- Carries the full tank of a gas water heater and forms the wall of the fire chamber under it.
- Datum: heater axis, heights from the floor, angles from the front, positive toward the right as seen from there.
- Above: the tank's bottom head, with a straight flange 392.7 mm in diameter from 172 to 198 mm. The tank shell's foot, welded to the same flange, is at 194 mm.
- Below: a pan with its upper face at 52.8 mm, 0.8 mm thick. Slots of 13 x 3 mm at -90, 35 and 150 degrees, on a radius of 197.25 mm, must centre and clock the tank.
- Inside: a chamber floor 392.7 mm in diameter, its rim from 64 to 82 mm.
- Front: a burner 180 mm wide, between 96 and 164 mm high, slides in. Its door seals on a 396 mm diameter, out to 37 degrees and from 82 to 176 mm, with No. 8 tapping screws at ±33.5 degrees, height 114 mm.
- Load: 2 kN. Heat and condensate.
- 100,000 a year.

A plain ring does the job: 1.5 mm mild steel, 396 mm outside, so that it slips over the head's flange with 0.3 mm on the diameter. The sheet is punched flat, rolled and seam welded, then enamelled against heat and condensate, with the weld lands masked.

It runs from the pan up to 185 mm. That laps the flange by 13 mm and leaves 9 mm below the shell for the two welds.

The burner opening spans 29 degrees to each side, from 90 to 168 mm. At the inner face it is 190 mm wide, 5 mm more than the burner on each side, and the door still has about 8 mm of steel to seal on above and below. Its corners have a 4 mm radius. Beside it are two 3.2 mm holes for the tapping screws.

With the opening cut out, about 1,560 mm² of steel remains: 2,000 / 1,560 = 1.3 MPa. Three pegs, 12 mm wide and 4 mm long, are left on the lower edge when the sheet is punched, so locating the tank costs no extra part.

CAD program (CadQuery, mm):

```python
"""Skirt."""

from math import degrees
import cadquery as cq

PILOT_HOLE = 3.2
PAN_Z = 52
RIM_T = 0.8
PEG_ANGLES = (-90, 35, 150)
PEG_W = 12
PEG_L = 4
TANK_R = 199
SHELL_T = 2.5
BORE_R = TANK_R - SHELL_T
SKIRT_T, SKIRT_Z0, SKIRT_Z1 = 1.5, PAN_Z + RIM_T, 185
SKIRT_R = BORE_R + SKIRT_T
HATCH_ANGLE, HATCH_Z0, HATCH_Z1, HATCH_CORNER = 29, 90, 168, 4
SPACER_L = 3
HATCH_DOOR_R = SKIRT_R + SPACER_L
HATCH_DOOR_T = 1.2
HATCH_FACE = HATCH_DOOR_R + HATCH_DOOR_T
HATCH_SCREW_ANGLE, HATCH_SCREW_Z = 33.5, 114


def turned(body, angle):
    """The body, turned about the axis of the heater."""
    return body.rotate((0, 0, 0), (0, 0, 1), angle)


def sector(r0, r1, z0, z1, angle, corner=0):
    """Part of an upright ring, as far as angle to each side of the front."""
    ring = (
        cq.Workplane("XZ")
        .moveTo(r0, z0)
        .rect(r1 - r0, z1 - z0, centered=False)
        .revolve(2 * angle, (0, 0, 0), (0, 1, 0))
    )
    if corner:
        ring = ring.edges("%LINE and (not |Z)").fillet(corner)
    return turned(ring, -90 - angle)


def tube(d, wall, z0, z1):
    return (
        cq.Workplane("XY", origin=(0, 0, z0))
        .circle(d / 2)
        .circle(d / 2 - wall)
        .extrude(z1 - z0)
    )


def pierce(d, angle, z, r):
    """Punch for a hole through one wall."""
    punch = cq.Workplane("XZ", origin=(0, -r, z)).circle(d / 2).extrude(6, both=True)
    return turned(punch, angle)


result = tube(2 * SKIRT_R, SKIRT_T, SKIRT_Z0, SKIRT_Z1)
result = result.cut(sector(BORE_R - 10, SKIRT_R + 10, HATCH_Z0, HATCH_Z1, HATCH_ANGLE, HATCH_CORNER))

for a in (-HATCH_SCREW_ANGLE, HATCH_SCREW_ANGLE):
    result = result.cut(pierce(PILOT_HOLE, a, HATCH_SCREW_Z, HATCH_FACE))

peg = sector(BORE_R, SKIRT_R, SKIRT_Z0 - PEG_L, SKIRT_Z0, degrees(PEG_W / 2 / SKIRT_R))
for a in PEG_ANGLES:
    result = result.union(turned(peg, a), clean=False)
```
